Samples of up to 5 kg stand on this piece in a bench X-ray instrument, and it must offer at least 180 x 180 mm of flat surface. Measured forward from the floor of a 200 mm wide, 3 mm deep pocket in the upright frame plate, it rests on a 10 mm deep ledge across the rear and on a 10 mm wide rib along the centre line, which reaches 206 mm. M3 threads wait in the ledge at 5 mm forward and 70 mm either side of centre, and in the rib at 200 mm forward. The 50 N load may stand anywhere, corners included; the room is a dry laboratory, and two are needed a year.

The sides overhang the rib by 95 mm, so a load at a corner sets the thickness. Taking a strip 95 mm wide and 10 mm thick, 50 N at 95 mm gives 3 MPa and about 0.03 mm of sag. The shelf's own twist adds some 0.05 mm, still small, so no side ribs are needed.

I mill it from 6061-T6 plate and paint it. It is 199.4 mm wide, which leaves 0.3 mm at each side of the pocket, and its rear edge stops 0.2 mm short of the pocket's floor, so it seats on its supports and not on the plate. It is 207.8 mm deep and covers the rib's nose by 2 mm.

The three M3 holes are countersunk: heads lie flush and a sample can stand over them. The two front corners, where hands pass, have a 5 mm radius.

The part in OpenSCAD (millimetres):

```openscad
// Shelf.
//
// y = 0 is the frame plate's front face, so the pocket's floor is y = 3, and forward is -y. z = 0 is the bench.

$fn = 96;

POCKET_DEEP = 3;
SHELF_Z = 271;
SHELF_T = 10;
SHELF_HALF = 99.7;
SHELF_FRONT = -205;
SHELF_BACK_T = 10;
SHELF_SCREW_Y = -197;
SHELF_REAR_X = 70;
SHELF_CORNER_R = 5;
SCREW = 3;
CLEAR = 3.4;
CONE = 2.24;  // countersunk head, in diameters
eps = 0.01;

SHELF_UNDER = SHELF_Z - SHELF_T;
SHELF_REAR_Y = POCKET_DEEP - SHELF_BACK_T / 2;

module outline() {
    back = POCKET_DEEP - 0.2;
    hull() {
        for (side = [-1, 1])
            translate([side * (SHELF_HALF - SHELF_CORNER_R), SHELF_FRONT + SHELF_CORNER_R])
                circle(r = SHELF_CORNER_R);
        translate([-SHELF_HALF, SHELF_FRONT + SHELF_CORNER_R])
            square([2 * SHELF_HALF, back - SHELF_FRONT - SHELF_CORNER_R]);
    }
}

// Screw hole down from z = 0, with its countersink at the top
module countersunk(m, clear, depth) {
    size = (CONE * m - clear) / 2;
    translate([0, 0, -depth - eps])
        cylinder(h = depth + 2 * eps, d = clear);
    translate([0, 0, -size])
        cylinder(h = size + eps, r1 = clear / 2, r2 = clear / 2 + size + eps);
}

difference() {
    translate([0, 0, SHELF_UNDER])
        linear_extrude(height = SHELF_T)
            outline();
    for (spot = [[0, SHELF_SCREW_Y], [-SHELF_REAR_X, SHELF_REAR_Y], [SHELF_REAR_X, SHELF_REAR_Y]])
        translate([spot[0], spot[1], SHELF_Z])
            countersunk(SCREW, CLEAR, SHELF_T);
}
```
